- Brings compressed air through the front panel of a sandblast cabinet to the hose of the blast gun.
- Datum: the panel's outer face, on the fitting's axis.
- Panel: 1.2 mm steel, hole 16.4 mm.
- Outside: the user's coupling, on a G1/4 male thread 12 mm long with a flat seat 20 mm across at its foot.
- Inside: a lock washer 1.2 mm thick and an M16 × 1.5 nut 6 mm thick, then a hose of 8 mm bore held by a clip.
- Room: a leg's edge runs 30 mm to one side of the axis.
- Air: the line is at 7 bar; the part must hold 8.6 bar. A 3 mm jet downstream limits the flow.
- The user tightens and loosens the coupling with a spanner, and the fitting must not turn with it.
- 3,000 a year.

Three jobs lie on one axis: a thread for the user, a clamp on the panel and a tail for the hose. That makes it a turned part. I start from 22 mm hexagon bar in C360 brass, which cuts freely and does not rust in moist air, and have it nickel plated.

The hexagon is left 8 mm long against the panel. It bears on the steel round the hole, and a spanner on it holds the fitting while the coupling is tightened. Behind it a 16 mm collar, 1 mm long, centres the part in the 16.4 mm hole. The M16 thread ends 10 mm behind the panel face; panel, washer and nut take up 8.4 mm.

The tail is 8 mm thick with three barbs of 9 mm. Its bore of 6 mm has 28 mm², four times the jet's 7.1 mm², so it hardly throttles the air. The 1 mm wall left there sees 0.86 × 3 / 1 = 2.6 MPa. The outer end is bored to 8 mm.

CAD program (CadQuery, mm):

```python
"""Air inlet. A bulkhead fitting: G1/4 male outside, a collar that centres it in the panel, and a tail for an 8 mm hose inside."""

from math import copysign, cos, radians, tan
import cadquery as cq

INLET_HEX = 22
INLET_HEX_H = 8
INLET_THREAD = 16
INLET_ENDS = (-33, 28)
INLET_BORES = (6, 8)
INLET_STEP = 8
G14 = 13.157
G14_L = 12
G14_SEAT = 20
AIR_HOSE = (8, 13)


def turn(profile):
    """Revolves (radius, height) points about the z axis."""
    return cq.Workplane("XZ").polyline(profile).close().revolve(360, (0, 0, 0), (0, 1, 0))


def barb(z, r=AIR_HOSE[0] / 2):
    """A hose tail with three barbs that runs down from z."""
    return [(r, z)] + [p for k in (4, 10, 16) for p in ((r, z - k), (r + 0.5, z - k - 0.6), (r + 0.5, z - k - 1), (r, z - k - 4))] + [(r, z - 22)]


def stepped_bore(ends, bores, step):
    """Drilled from both ends; the larger drill, from the second end, stops at `step`."""
    (small, large), point = (d / 2 for d in bores), copysign(tan(radians(31)), ends[0] - ends[1])
    return turn([(0, ends[0]), (small, ends[0]), (small, step + (large - small) * point), (large, step), (large, ends[1]), (0, ends[1])])


INLET_SEAT = INLET_ENDS[1] - G14_L
INLET_OUT = [(5.6, INLET_ENDS[1]), (G14 / 2, INLET_ENDS[1] - 1), (G14 / 2, INLET_SEAT + 2.5), (5.6, INLET_SEAT + 2.5), (5.6, INLET_SEAT), (G14_SEAT / 2, INLET_SEAT), (G14_SEAT / 2, INLET_HEX_H)]
INLET_IN = [(INLET_THREAD / 2, 0), (INLET_THREAD / 2, -1), (6.9, -1), (6.9, -3), (INLET_THREAD / 2, -3), (INLET_THREAD / 2, -10), (7, -11), *barb(-11)]

inlet = (
    cq.Workplane("XY")
    .polygon(6, INLET_HEX / cos(radians(30)))
    .extrude(INLET_HEX_H)
    .union(turn([(0, INLET_ENDS[1]), *INLET_OUT, *INLET_IN, (0, INLET_ENDS[0])]))
    .cut(stepped_bore(INLET_ENDS, INLET_BORES, INLET_STEP))
)

result = inlet
```
